- This wall closes the rear of the foot well on a ride-on tug. Behind it runs a cable duct.
- Datum: ground level, on the tug's centre line.
- Side walls: inner faces 400 mm apart.
- Floor of the well: a 3 mm plate that slopes down to this wall and meets it with its top at 208 mm.
- The body's lower edge is at 205 mm; the duct's cover lies at 515.6 mm.
- Rainwater and washing water must leave the well at its lowest edge.
- A pedal's cable plug, 15 mm across, must pass from the duct into the well 120 mm right of centre, just above the floor.
- A 100 kg picker may stand at the floor's rear edge.
- 20 a year; wet and dirty.

Water gathers where the floor meets this wall, so that edge needs openings, yet the same edge has to hold the floor. I cut three scuppers, 50 mm wide, at the centre and 120 mm to either side. They are open at the bottom and reach 235 mm, 27 mm above the floor. The right-hand one also passes the 15 mm plug, so the cable needs no hole of its own.

Between and beside them four lands remain, 55 to 70 mm wide, to which the floor is welded. They total 250 mm of 3 mm plate, ample for 1,000 N.

The rest is a flat laser-cut S235 sheet, 400 × 310.6 mm, that fits between the side walls and ends under the duct's cover. The scuppers have 5 mm corners. It is painted after welding.

The model, in FreeCAD:

```python
"""Cross wall."""

import FreeCAD as App
import Part
from FreeCAD import Vector

WALL = 3
INNER_X = 200
SKIRT_Z = 205
LID_Z = 520
LID_T = 3
WALL_TOP = LID_Z - LID_T - 1.4  # the duct's cover lies on this edge
SCUPPERS, SCUPPER, SCUPPER_R = 3, (50, 30), 5  # they drain the foot well; the foot switch's plug comes up through the one behind it
PEDAL_X = 120

wall = Part.makeBox(2 * INNER_X, WALL, WALL_TOP - SKIRT_Z, Vector(-INNER_X, 0, SKIRT_Z))

# open at the bottom, below the footboard's edge
scupper = Part.makeBox(SCUPPER[0], 3 * WALL, 2 * SCUPPER[1], Vector(-SCUPPER[0] / 2, -WALL, SKIRT_Z - SCUPPER[1]))
scupper = scupper.makeFillet(SCUPPER_R, [e for e in scupper.Edges if e.BoundBox.YLength > WALL])
for i in range(SCUPPERS):
    x = (i - (SCUPPERS - 1) / 2) * PEDAL_X
    wall = wall.cut(scupper.translated(Vector(x, 0, 0)))

result = wall
Part.show(result)
```
